A two-engined bait boat of 2.6 kg steers by its propellers. This one drives the starboard side. Datum: the after face of the lock nut on its shaft.

- The shaft ends in an M3 thread, 6.5 mm long beyond the nut. The propeller is jammed against the nut and must not work loose in either direction.
- Viewed from astern it turns clockwise to drive ahead.
- The motor gives 12 mN m at 8,000 rpm, and the boat should reach about 1 m/s.
- It runs inside a guard. The nearest screw boss is 19 mm from the shaft's axis, and a plate closes the guard 16 mm aft of the datum.
- Fresh water with weed; it is run ahead and astern.
- 60 a year.

At 8,000 rpm the shaft turns 133 times a second. A pitch of 14 mm advances 1.87 m/s without slip, so 1 m/s allows nearly half for slip, which is usual for a small propeller pushing a heavy boat. I estimate that it then takes about 9 mN m, and 10 at a standstill, against the motor's 12. That needs a trial on the water.

Three blades on a 30 mm circle clear the nearest boss by 3.9 mm. The hub is 13 mm long and ends 3 mm ahead of the plate. The blades are widest, 11 mm, at 9 mm radius, and thin from 1.8 mm at the root to 0.9 mm at the tip.

Nylon is tough when weed or grit hits it, but an M3 thread in it would wear. The hub is bored 3.92 mm for a knurled insert, 6 mm long, which is melted in and locked on the thread.

Powder printing needs no supports under the twisted blades, and no mould for 60 a year.

The model, in CadQuery:

```python
"""Starboard propeller. Right-handed; its origin lies on the face that meets the lock nut."""

import math
import cadquery as cq

LEAD_IN = 0.3
PROP_PITCH, PROP_BLADES, PROP_HUB_D, PROP_HUB_L, PROP_INSERT_L, PROP_BORE = 14, 3, 8, 13, 6, 3.92
BLADE = [(3, 6, 1.8), (6, 9, 1.5), (9, 11, 1.3), (11.5, 10.5, 1.1), (13.7, 7.5, 1), (15, 3, 0.9)]  # radius, chord, thickness

sections = []
for radius, chord, thickness in BLADE:
    half = (chord - thickness) / 2
    spine = cq.Wire.makePolygon([cq.Vector(-half, 0, 0), cq.Vector(0, 0, 0), cq.Vector(half, 0, 0)])
    slot = cq.Face.makeFromWires(spine.offset2D(thickness / 2)[0]).clean()
    angle = math.degrees(math.atan(PROP_PITCH / (2 * math.pi * radius)))
    place = cq.Location(cq.Plane.named("YZ", (radius, 0, PROP_INSERT_L)))
    sections.append(slot.Wires()[0].moved(place * cq.Location((0, 0, 0), (0, 0, 1), angle)))
blade = cq.Workplane(obj=cq.Solid.makeLoft(sections))

propeller = (
    cq.Workplane("XY")
    .circle(PROP_HUB_D / 2)
    .extrude(PROP_HUB_L)
    .faces(">Z")
    .edges()
    .fillet(PROP_HUB_D / 2 - 0.5)
)
for i in range(PROP_BLADES):
    propeller = propeller.union(blade.rotate((0, 0, 0), (0, 0, 1), i * 360 / PROP_BLADES))
propeller = (
    propeller.faces("<Z")
    .workplane(origin=(0, 0, 0))  # the knurled insert is melted in
    .cskHole(PROP_BORE, PROP_BORE + 2 * LEAD_IN, 90, PROP_INSERT_L + 3.5)
)

result = propeller
```
